- Leads water from the vehicle's side to a pod thruster; one on each side, 6,000 a year.
- Datum: the thruster's axis at the motor's mounting face; x forward, y outboard.
- Motor mount: a ring of 31.2 mm outer and 29 mm inner radius, whose front end is at x = 3. It pushes forward with up to 19 N.
- Shell ribs, 1.4 mm thick at their tips and 1.7 mm over the liner's crown, cradle the liner at x = 6 on a radius of 31.25.
- The mouth ends flush with the skin. On the level seam the skin passes about (40, 37), (50, 24), (60, 4), (73, -10), (91, -16) and (113, -19). From there it curves in to a top some 45 mm higher, and the same below.
- The shells close on it from above and below.
- Should be bright enough to show the vehicle's heading under water.

The nose covers the inboard part of a straight bore, so from x = 38 the duct turns 10 degrees outward and looks past it. It also widens by 1 degree, which gives the slide in the mouth its draft. Behind that bend it is straight, with a radius of 29 mm that grows to 29.35 at the mount.

At the rear a socket of 31.35 mm radius slips 3 mm over the mount's ring. The collar round this socket stands just behind the shell's rib, about 0.2 mm from it, and hands the thrust to it. The liner therefore needs no screws of its own.

Loads are small, so the wall is 2.2 mm of ABS, thinning to 1.9 mm toward the mount, coloured lime right through so that scratches don't show. It is injection moulded, with one slide drawn aft through the throat and another forward out of the mouth.

The shape is even about the seam. Turned over, the same piece fits the other pod, which saves a second tool with slides.

The part in CadQuery (millimetres):

```python
"""Intake liner. Even about the seam, so that one piece serves both pods.

The origin lies on the thruster's axis, 13 mm forward of the motor's mounting face: add 13 to x for the brief's datum.
"""

import math
import cadquery as cq

UNDER = 4  # the skin's lofts run so far past the seam
BODY = [
    (-198, 14, 8, 3, 3, 0, 2),
    (-196, 40, 20, 7, 7, 0, 2),
    (-191, 68, 24, 9, 9, 0, 2),
    (-181, 94, 22, 10, 10, 0, 2),
    (-167, 117, 18, 10, 11, 0, 2),
    (-151, 134, 16, 10, 13, 1, 2),
    (-135, 144, 16, 10, 19, 2, 2),
    (-120, 149, 16, 9, 30, 1, 2),
    (-107, 151, 18, 10, 37, -4, 2),
    (-97, 152, 30, 24, 40, -3, 2),
    (-89, 152, 45, 46, 42, 2, 2),
    (-79, 152, 46, 46, 44, 3, 2),
    (-60, 152, 46, 47, 46, 3, 2),
    (-35, 152, 46, 48, 47, 2, 2),
    (-10, 151, 46, 48, 47, 2, 2),
    (12, 150, 46, 48, 48, 2, 2),
    (27, 149, 45, 48, 48, 2, 2),
    (37, 136, 38, 47, 48, 1, 2.2),
    (47, 116, 32, 45, 48, 0, 2.4),
    (60, 102, 34, 44, 48, 0, 2.4),
    (78, 96, 38, 44, 48, 0, 2.5),
    (100, 93, 40, 44, 48, 0, 2.6),
    (125, 91, 40, 43, 47, 0, 2.6),
    (150, 88, 40, 39, 44, 0, 2.6),
    (172, 83, 38, 32, 38, 0, 2.6),
    (190, 75, 34, 25, 30, 0, 2.6),
    (206, 64, 30, 17, 22, 0, 2.6),
]
POD_Y = 112  # pod thrusters, either side of the centre line
DUCT_R, DUCT_WALL = 29, 2.2
POD_MOTOR_X = -13  # the motors' mounting faces
MOUNT_HUB = 3
THROAT_X, INTAKE_YAW, INTAKE_FLARE, INTAKE_TIP = 25, 10, 1, 100


def faired(rows, count):
    """Sections at even steps on the smooth curves that the rows of control points guide, closer toward the ends."""
    for _ in range(5):
        middles = [[(p + q) / 2 for p, q in zip(a, b)] for a, b in zip(rows, rows[1:])]
        eased = [[(p + q * 6 + r) / 8 for p, q, r in zip(a, b, c)] for a, b, c in zip(rows, rows[1:], rows[2:])]
        rows = [rows[0], *(row for two in zip(middles, [*eased, rows[-1]]) for row in two)]
    run = [0]
    for a, b in zip(rows, rows[1:]):
        run.append(run[-1] + sum((p - q).Length for p, q in zip(a, b)))
    sections = []
    for k in range(count):
        s = run[-1] * (k / count - math.sin(2 * math.pi * k / count) / 9)
        i = sum(r <= s for r in run) - 1
        t = (s - run[i]) / (run[i + 1] - run[i])
        sections.append([p + (q - p) * t for p, q in zip(rows[i], rows[i + 1])])
    return sections + [rows[-1]]


def quarter(a, h, n):
    """Control points from under the seam to the top of a shoulder, a wide and h high; n: 2 round, 3 full."""
    arc = [(1.02 * a * math.cos(t) ** (2 / n), 1.02 * h * math.sin(t) ** (2 / n)) for t in (math.pi / 8, math.pi / 4, 3 * math.pi / 8)]
    return [(a + 0.15, -UNDER), (a - 0.003 * h, 0.1 * h), *((min(y, a - 0.05 * z), z) for y, z in arc), (0, 1.02 * h)]


def arch(row):
    """The cubic spline that a row of control points guides, closed by a line between its feet."""
    points = [(p + q * 4 + r) / 6 for p, q, r in zip(row, row[1:], row[2:])]
    # the end knots are clamped
    points[0], points[-1] = row[0], row[-1]
    points[1] = (row[1] * 3 + row[2] * 7 + row[3] * 2) / 12
    points[-2] = (row[-2] * 3 + row[-3] * 7 + row[-4] * 2) / 12
    tangents = [(row[1] - row[0]) * 3, (row[-1] - row[-2]) * 3]
    spline = cq.Edge.makeSpline(points, tangents=tangents, parameters=[float(k) for k in range(len(points))], scale=False)
    return cq.Wire.assembleEdges([spline, cq.Edge.makeLine(row[-1], row[0])])


def body_net():
    net = []
    for x, w, a, shoulder, crown, dip, n in BODY:
        flat = w - a
        fall = min(2 * max(crown - shoulder, 0) / flat, 0.1)
        half = [(flat + y, z - fall * y * max(z, 0) / shoulder) for y, z in quarter(a, shoulder, n)]
        half += [(f * flat, crown + (shoulder - crown) * f * f - dip * share) for f, share in ((0.8, 0.8), (0.56, 1), (0.28, 0.2))]
        net.append([cq.Vector(x, y, z) for y, z in half] + [cq.Vector(x, 0, crown)] + [cq.Vector(x, -y, z) for y, z in half[::-1]])
    return faired(net, 72)


def body():
    """The upper half of the body from tail to nose."""
    return cq.Workplane(obj=cq.Solid.makeLoft([arch(row) for row in body_net()]))


def intake_cone(wall, end):
    """The port intake about the pod's axis: from its throat it turns outward and widens."""
    rims = []
    for x in (THROAT_X, end):
        run = x - THROAT_X
        plane = cq.Plane((x, run * math.tan(math.radians(INTAKE_YAW)), 0), xDir=(0, 0.6, -0.8), normal=(1, 0, 0))
        rims.append(cq.Workplane(plane).circle(DUCT_R + wall + run * math.tan(math.radians(INTAKE_FLARE))).val())
    return cq.Workplane(obj=cq.Solid.makeLoft(rims, True))


def pod_rod(r0, r1, x0, x1):
    """Along the pod's axis."""
    plane = cq.Plane((x0, 0, 0), xDir=(0, 0.6, -0.8), normal=(x1 - x0, 0, 0))
    if r0 == r1:
        return cq.Workplane(plane).circle(r0).extrude(abs(x1 - x0))
    return cq.Workplane(obj=cq.Solid.makeCone(r0, r1, abs(x1 - x0)).moved(cq.Location(plane)))


def intake_outside():
    """The liner before its bore: a socket for the mount, and a mouth that lies flush with the skin."""
    ring = POD_MOTOR_X + MOUNT_HUB
    tube, collar = DUCT_R + DUCT_WALL, DUCT_R + 2 * DUCT_WALL
    stern = (
        pod_rod(tube, tube, ring, THROAT_X)
        .union(pod_rod(collar, collar, POD_MOTOR_X, ring + 1.5))
        .union(pod_rod(collar, DUCT_R, ring + 1.5, ring + 2.5))
    )
    half = (
        intake_cone(DUCT_WALL, INTAKE_TIP)
        .intersect(body().translate((0, -POD_Y, 0)))
        .intersect(cq.Workplane("XY").box(400, 400, 200, centered=(True, True, False)))
    )
    return stern.union(half.union(half.mirror("XY")))


def intake_bore(far):
    """The two cores: from the stern to the throat, and from the throat out through the mouth."""
    ring, socket = POD_MOTOR_X + MOUNT_HUB, DUCT_R + DUCT_WALL + 0.15
    stern = pod_rod(DUCT_R, DUCT_R + 0.35, THROAT_X, ring).union(pod_rod(socket, socket, ring, -far))
    return stern.add(intake_cone(0, far).translate((0, 0.1, 0)))


result = intake_outside().cut(intake_bore(130))
```
